When the air cushion of a damper holds too much air, a falling sleeve pulls this valve member down and open by 3 mm; otherwise a spring (10.4 mm bore, 12.4 mm outside, 10 to 16 N) and up to 7 bar hold it shut. Downward from the mouth of its seat, a 90 degree cone narrowing upward from 10 mm to a 6.8 mm throat, it works in a 15 mm chamber 12 mm deep, then through a guide whose 5 mm bore ends at 32 mm. The sleeve's lip, with a 6 mm hole, has its underside at 45 mm in mid-stroke and must catch the member after 7 mm of fall, through a 9 mm washer fitted last from below, when only the throat gives access from above. It carries a 4 x 2 O-ring and sees dry air up to 100 °C; 400 a year.

The member has to pull about 40 N through a 5 mm bore, so it is turned in one piece from 316 bar. The rod is 4.92 mm, 0.08 mm under its guide, and ends 52 mm below the seat, which gives the 7 mm of free travel.

A catching flange couldn't pass the 5 mm bore. So the rod's end is tapped M3, and the washer is screwed on after assembly. Even round the thread 12 mm² of steel remains, under 4 MPa.

The head is 12.5 mm across and 2 mm thick, with 1.25 mm of room in the chamber, and a 10 mm pilot centres the spring. Above it a neck of 4 mm holds the O-ring under a 6 mm collar. The collar enters the throat when shut and has left it at 3 mm of lift, so it doesn't choke the air. On top a slotted 4 mm nib lets a screwdriver, put through the throat, hold the rod while the M3 screw is tightened.

CAD program (CadQuery, mm):

```python
"""Exhaust poppet, drawn upside down: z = 0 is the mouth of its seat, and the rod points up."""

import cadquery as cq

BOTTOM_T = 17
BARREL_H = 164
BARREL_SEAT = 2
SMALL_SEAL = (4, 2)
BASE_H = 48
RECESS = 7
M3 = 3
M3_CORE = 2.5
BELLOWS_H = 96
RIM_T = 5
FREE_TRAVEL = 7
ROOF = 5
GUIDE_BORE = 5
POPPET_D, POPPET_T, PILOT_D, PILOT_L, NECK_L, COLLAR_D, COLLAR_T = 12.5, 2, 10, 3, 2.1, 6, 1
PUSH_D = GUIDE_BORE - 0.08
TAIL_THREAD = 8
TAIL_DEPTH = 10
NIB_D = 4
NIB_L = 1.5
SLOT_W = 1
SLOT_DEPTH = 1.2
PULL_H = 23
LIP = 2
FLOOR = BASE_H - RECESS
Z_RIM = BOTTOM_T + FLOOR
Z_BARREL = Z_RIM + RIM_T
Z_TOP = Z_BARREL + BARREL_H - BARREL_SEAT
Z_DISC = Z_RIM + BELLOWS_H
Z_EXHAUST = Z_TOP - ROOF
Z_FLANGE = Z_DISC + PULL_H - LIP - FREE_TRAVEL
PULL_L = Z_EXHAUST - Z_FLANGE


def poppet_head():
    """Seats on z = 0: spring pilot above, neck and collar for the O-ring below."""
    return (
        cq.Workplane("XY")
        .circle(POPPET_D / 2).extrude(POPPET_T)
        .faces(">Z").workplane().circle(PILOT_D / 2).extrude(PILOT_L)
        .faces("<Z").workplane().circle(SMALL_SEAL[0] / 2).extrude(NECK_L)
        .faces("<Z").workplane().circle(COLLAR_D / 2).extrude(COLLAR_T)
    )


poppet = (
    poppet_head()
    .faces(">Z").workplane().circle(PUSH_D / 2).extrude(PULL_L - POPPET_T - PILOT_L)
    .faces(">Z").workplane().hole(M3, TAIL_THREAD)
    .faces(">Z").workplane().hole(M3_CORE, TAIL_DEPTH)
    # a screwdriver holds the rod here, through the throat, while its screw is tightened
    .faces("<Z").workplane().circle(NIB_D / 2).extrude(NIB_L)
    .faces("<Z").workplane().rect(COLLAR_D, SLOT_W).cutBlind(-SLOT_DEPTH)
)

result = poppet
```
